We need the vessel of a lidded flagon, with swirled flutes to match its range. Heights are below the rim, distances from the axis.

- **Foot:** socket 96.2 mm across, 6 mm deep, floor at 208.
- **Closing dish:** 93.4 mm outside, 91.8 inside, top edge at 204.1; trap it from above.
- **Handle:** two vertical pads, 22 high × 16 wide with round ends, faces 38.7 and 47.1 behind the axis, centred at 22 and 160.
- **Spout, in front:** V trough, 25 wide at the rim, ending in a 4 mm radius at 25.
- **Lid:** rests on the rim; its centring cone is 80.9 across at the rim and 78.9 at 2.5.

The neighbours are brass, joined at low heat. The handle lifts 32 N. Hold 0.75 litre below the spout. At most 0.1% lead may touch the drink, but nobody here pours tin alloys. Make 1,500 a year.

Swirled flutes and recesses point to a casting. I use brass CC754S, soldered to its neighbours and then tinned. It misses the lead limit: the tin is only a coat, so the body cannot be released for drink until a lead-free alloy is found.

It is gravity cast mouth up between four die segments. Ten flutes, at most 1.7 mm deep, twist through 104° and still let the segments draw outward. The bore narrows from 91.8 mm to 74.2 mm at the collar, so the core leaves downward. The mouth then flares to 81.2 mm for the lid's cone.

Turning the bore leaves about 1.5 mm at the flute roots and a shoulder at 204 mm over the dish. Below the spout it holds 0.99 litre. The opening and two flat handle recesses are milled. The lower recess lies in a small boss, because the flutes give no flat ground.

CAD program (CadQuery, mm):

```python
"""Body."""

import math
import cadquery as cq

SEAM = 0.1  # room for solder between machined faces; the tin goes on after soldering
CAST_ROOM = 0.3  # the same, beside a face that stays as cast
EDGE_BREAK = 0.3
FOOT_H = 49
SOCKET_R = 48.1
SOCKET_H = 6
LEDGE_Z = FOOT_H - SOCKET_H
RIM_Z, RIM_R, LIP_H, COLLAR_H = 251, 42.5, 9, 37
BODY_H = RIM_Z - FOOT_H
END_Z = LEDGE_Z - RIM_Z
SPIGOT_R = SOCKET_R - SEAM
LIP = [(39.4, -LIP_H), (41.5, -4.5), (RIM_R, -EDGE_BREAK)]
COLLAR = [(39.3, 1 - COLLAR_H), (39.5, -27), (39, -LIP_H - 0.5)]
NECK_R = 38.6  # the groove under the collar
FLUTES, TWIST, FIRST_CREASE = 10, 104, 6  # degrees; the crease is counted from the front, at the foot
FLUTE_ROWS = [(49.6, 1.2), (48.3, 1.6), (47.2, 1.7), (46.2, 1.7), (45.3, 1.7), (44.5, 1.7),
              (43.8, 1.7), (43.1, 1.7), (42.4, 1.7), (41.7, 1.7), (41, 1.7), (39.9, 1.1)]  # crest radius, depth; evenly spaced
BORE = [(45.9, -204), (45.2, -187), (44, -172), (42, -142), (37.1, -COLLAR_H), (37.1, -LIP_H), (40.6, 0)]  # from the shoulder over the bottom
NOTCH_W, NOTCH_APEX, NOTCH_R = 25, 32, 4  # pouring opening
PAD_W, PAD_L = 16, 22  # the handle's pads
SEATS = [(38.6, -22), (47, -160)]  # (y, z) of the flat recesses that take them: in the collar, and in a boss on the flutes
BOSS_RIM, BOSS_H, BOSS_SLOPE = 1, 1.1, 45  # round the lower recess
BOTTOM_T = 0.8
BOTTOM_R = BORE[0][0] + BOTTOM_T
RECESS_R = BOTTOM_R + SEAM
LID_R = 44
PAD_T = 4.5


def polar(radius, degrees):
    angle = math.radians(degrees)
    return radius * math.cos(angle), radius * math.sin(angle)


def flutes():
    rows = []
    for i, (radius, depth) in enumerate(FLUTE_ROWS):
        share = i / (len(FLUTE_ROWS) - 1)
        start, pitch = FIRST_CREASE - 90 + TWIST * share, 360 / FLUTES
        z = share * (BODY_H - COLLAR_H) - BODY_H
        row = cq.Workplane("XY", origin=(0, 0, z)).moveTo(*polar(radius - depth, start))
        for k in range(FLUTES):
            row = row.threePointArc(
                polar(radius, start + pitch * (k + 0.5)),
                polar(radius - depth, start + pitch * (k + 1)),
            )
        rows.append(row.close().val())
    return cq.Workplane(obj=cq.Solid.makeLoft(rows))


def neck(end):
    """Lip and collar as a solid; end is the point at which their profile stops below."""
    return (
        cq.Workplane("YZ")
        .polyline([LIP[-1], (RIM_R - EDGE_BREAK, 0), (0, 0), (0, end[1]), end, COLLAR[0]])
        .threePointArc(*COLLAR[1:])
        .lineTo(*LIP[0])
        .threePointArc(*LIP[1:])
        .close()
        .revolve(360, (0, 0, 0), (0, 1, 0))
    )


def pad(y, z, margin=0):
    """The outline of a handle pad, facing backward."""
    plane = cq.Plane(origin=(0, y, z), xDir=(0, 0, 1), normal=(0, 1, 0))
    return cq.Workplane(plane).slot2D(PAD_L + 2 * margin, PAD_W + 2 * margin)


def body_outside():
    spigot = cq.Workplane("XY", origin=(0, 0, END_Z)).circle(SPIGOT_R).extrude(SOCKET_H)
    y, z = SEATS[-1]
    boss = pad(y + BOSS_H, z, CAST_ROOM + BOSS_RIM).extrude(-PAD_W / 2, taper=-BOSS_SLOPE)
    return flutes().union(neck((NECK_R, -COLLAR_H))).union(spigot).union(boss)


def notch():
    """The outline of the pouring opening, facing forward; it runs on above the rim."""
    outline = (
        cq.Sketch()
        .polygon([(-NOTCH_W, NOTCH_APEX), (0, -NOTCH_APEX), (NOTCH_W, NOTCH_APEX), (-NOTCH_W, NOTCH_APEX)])
        .vertices("<Y")
        .fillet(NOTCH_R)
        .reset()
    )
    return cq.Workplane("XZ").placeSketch(outline)


bore = (
    cq.Workplane("YZ")
    .polyline([(0, END_Z), (RECESS_R, END_Z), (RECESS_R, BORE[0][1]), *BORE, (0, 0)])
    .close()
    .revolve(360, (0, 0, 0), (0, 1, 0))
)

body = body_outside().cut(bore).cut(notch().extrude(LID_R))
for y, z in SEATS:
    body = body.cut(pad(y, z, CAST_ROOM).extrude(PAD_T))

result = body
```
